A gear unit hangs on a rail cart's axle, and its arm is kept from turning by an M16 bolt held between two of these parts, 240 a year. With the bolt as datum, the axle lies 130 mm to one side and 135 below, and the flat underside of a 65 mm wide steel channel, to which the parts are fixed, lies 110 above. The bolt's reaction is 5.1 kN either way from the drive, and the overhung weight of the gear unit and its motor adds about 0.6 kN in the downward sense, so it is 5.7 kN at most, square to the line from axle to bolt and shared by the pair; the channel belongs to a welded frame, so its distance from the axle may be some millimetres out.

Frame error is the main problem. A round hole would fight the axle over the distance between them, so I cut a slot that points at the axle, at 46° to the horizontal. It is 16.5 wide and lets the bolt move 5 mm each way. The reaction acts square to it and lands on its flanks; an error in that direction only turns the gear unit slightly.

The part is 10 mm S235, laser cut and welded to the channel. Its 56 mm width fits the channel's 65 with room for welds. The sideways part of the load is 5.7 × 135 / 187 = 4.1 kN, so each cheek takes 2.05 kN at 110 mm. On 10 × 56² / 6 = 5,230 mm³ that gives 43 MPa at the weld. The downward part, 5.7 × 130 / 187 = 4.0 kN, pulls each cheek with 2 kN on 560 mm² and adds 4 MPa, which makes 47 MPa. The lower corners are rounded at 25 mm.

The model, in FreeCAD:

```python
"""Torque cheek."""

from math import atan, degrees

import FreeCAD as App
import Part
from FreeCAD import Vector

TREAD_D = 300
FLANGE_D = 350
AXLE_Z = FLANGE_D / 2
RAIL_Z = (FLANGE_D - TREAD_D) / 2
DECK_Z = RAIL_Z + 565
PLATE = 10
UNDER_Z = DECK_Z - PLATE
BEAM = (160, 65, 8)
TORQUE_EYE = (130, 135)
CHEEK_W = 56
CHEEK_HOLE = 16.5
CHEEK_SLOT = 10


def slot(length, width, height):
    """A slot cutter about the origin, along x, with its length between centres."""
    x, r, z = length / 2, width / 2, -height / 2
    wire = Part.Wire([
        Part.LineSegment(Vector(-x, -r, z), Vector(x, -r, z)).toShape(),
        Part.Arc(Vector(x, -r, z), Vector(x + r, 0, z), Vector(x, r, z)).toShape(),
        Part.LineSegment(Vector(x, r, z), Vector(-x, r, z)).toShape(),
        Part.Arc(Vector(-x, r, z), Vector(-x - r, 0, z), Vector(-x, -r, z)).toShape(),
    ])
    return Part.Face(wire).extrude(Vector(0, 0, height))


top = UNDER_Z - BEAM[0] - AXLE_Z - TORQUE_EYE[1]
part = Part.makeBox(CHEEK_W, top + CHEEK_W / 2, PLATE, Vector(-CHEEK_W / 2, -CHEEK_W / 2, -PLATE / 2))

# round the two lower corners
corners = [
    e for e in part.Edges
    if abs(e.CenterOfMass.z) < 1e-6 and abs(e.CenterOfMass.y + CHEEK_W / 2) < 1e-6
]
part = part.makeFillet(25, corners)

cutter = slot(CHEEK_SLOT, CHEEK_HOLE, 2 * PLATE)
cutter.rotate(Vector(0, 0, 0), Vector(0, 0, 1), degrees(atan(TORQUE_EYE[1] / TORQUE_EYE[0])))

result = part.cut(cutter)
Part.show(result)
```
